- Holds back the spring-loaded cradle of a circuit breaker until a small catch lets go.
- Datum: its own pivot, an 8 mm pin; points are (up, forward) in mm.
- The cradle's nose, rounded to 1 mm about (7, 12), pushes forward on it with up to 290 N.
- The catch is 2 mm thick. Its edge stands at height 0, between 43 and 45 mm behind the pivot, and blocks the latch's tail from moving up.
- Once the catch leaves, the cradle itself must push the latch aside, within 11 degrees, even with poor grease.
- In a reset the latch may swing on beyond the catch, and must find it again as it returns.
- A return spring hooks in at (11, -26).
- Sleeves on the pin leave 3.2 mm sideways; a case wall lies 9 mm below the pivot and ends 19 mm behind it.
- 8,000 operations; 6,000 pieces a year.

A latch has to hold firmly yet let go every time, so the levers and slopes come first. The hook's face slopes 4 degrees, which gives the cradle's push a 7.8 mm lever about the pivot. The tail meets the catch at nearly 44 mm, so 290 N becomes about 50 N there before friction.

Friction acts on 12.5 mm at the hook and 4 mm at the pin. The cradle therefore still pushes the latch aside up to a friction of 7.8 / 16.5 = 0.47, far above greased steel.

The tail laps the catch by 1.5 mm. Beyond that sear a 45 degree ramp leads the catch back if the latch has swung too far in a reset.

It is blanked from 3 mm case-hardening steel, hardened, then ground on hook and sear, because these two faces set the release force. The pivot hole is 8.1 mm, and a 3 mm hole takes the spring.

The model, in CadQuery:

```python
"""Latch."""

from math import cos, radians, sin, tan
import cadquery as cq

LATCH_SWING = 11
HARD_T = 3
PIN_HOLE = 8.1
TRIP_BAR = (-62, -40)
LATCH_PIVOT = (-77, 4)
CATCH_T = 2
CATCH_V = (-2, 15)
LATCH_EYE = (11, -26)


def turned(point, angle, about=(0, 0)):
    """The point turned about the origin, then moved to about."""
    c, s = cos(radians(angle)), sin(radians(angle))
    return (about[0] + c * point[0] - s * point[1], about[1] + s * point[0] + c * point[1], *point[2:])


LEDGE = 17
NOSE = -71
NOSE_R = 1
HOOK_SLOPE, HOOK_U = 4, (-2.4, 1.2)
HOOK_AT = (NOSE + NOSE_R - LATCH_PIVOT[0], LEDGE - NOSE_R - LATCH_PIVOT[1])
HOOK_ROOT, HOOK_TIP = [turned((u, NOSE_R, r), HOOK_SLOPE, HOOK_AT) for u, r in zip(HOOK_U, (0.5, 0.3))]
SEAR_U, SEAR_V, SEAR_LAP = TRIP_BAR[0] - CATCH_V[1] - LATCH_PIVOT[0], TRIP_BAR[1] + CATCH_T / 2 - LATCH_PIVOT[1], 1.5
SEAR = [(SEAR_U, SEAR_V - SEAR_LAP, 0.3), (SEAR_U, SEAR_V, 0)]
STEP_U, RAMP = SEAR_U + 1.2, 2  # in a reset the latch swings clear of the catch; the ramp leads the catch back under the step and onto the sear
SEAR_RAMP = [(STEP_U, SEAR_V, 0.4), (STEP_U + RAMP, SEAR_V + RAMP, 1), (STEP_U, SEAR_V + 2 * RAMP, 2)]
LATCH = [(7.1, -3.5, 6), (7.1, 3.5, 6), (HOOK_ROOT[0], 7.5, 2), HOOK_ROOT, HOOK_TIP, (HOOK_TIP[0] - 1, HOOK_TIP[1] + 5, 2), (-2.5, HOOK_TIP[1] + 5, 4), (-7.1, 1.5, 7), (-7.1, -20, 8),
         turned((*SEAR[0][:2], 1), -LATCH_SWING - 2), turned((SEAR_U, SEAR[0][1] - 0.2, 20), -LATCH_SWING / 2), *SEAR, *SEAR_RAMP, (STEP_U, LATCH_EYE[1] - 4.5, 2),
         (LATCH_EYE[0] + 4.5, LATCH_EYE[1] - 4.5, 4), (LATCH_EYE[0] + 4.5, LATCH_EYE[1] + 4.5, 4), (3, LATCH_EYE[1] + 4.5, 3), (3, -10, 6)]


def profile(corners):
    """A closed outline from corners (x, y, radius)."""
    outline = cq.Workplane("XY")
    for i, (x, y, r) in enumerate(corners):
        corner = cq.Vector(x, y)
        back = (cq.Vector(*corners[i - 1][:2]) - corner).normalized()
        ahead = (cq.Vector(*corners[(i + 1) % len(corners)][:2]) - corner).normalized()
        half = back.getAngle(ahead) / 2
        start = corner + back * (r / tan(half))
        outline = outline.lineTo(start.x, start.y) if i else outline.moveTo(start.x, start.y)
        if r:
            middle = corner + (back + ahead).normalized() * (r / sin(half) - r)
            end = corner + ahead * (r / tan(half))
            outline = outline.threePointArc((middle.x, middle.y), (end.x, end.y))
    return outline.close()


latch = (
    profile(LATCH).extrude(HARD_T)
    .moveTo(0, 0).circle(PIN_HOLE / 2).cutThruAll()
    .moveTo(*LATCH_EYE).circle(HARD_T / 2).cutThruAll()
)

result = latch
```
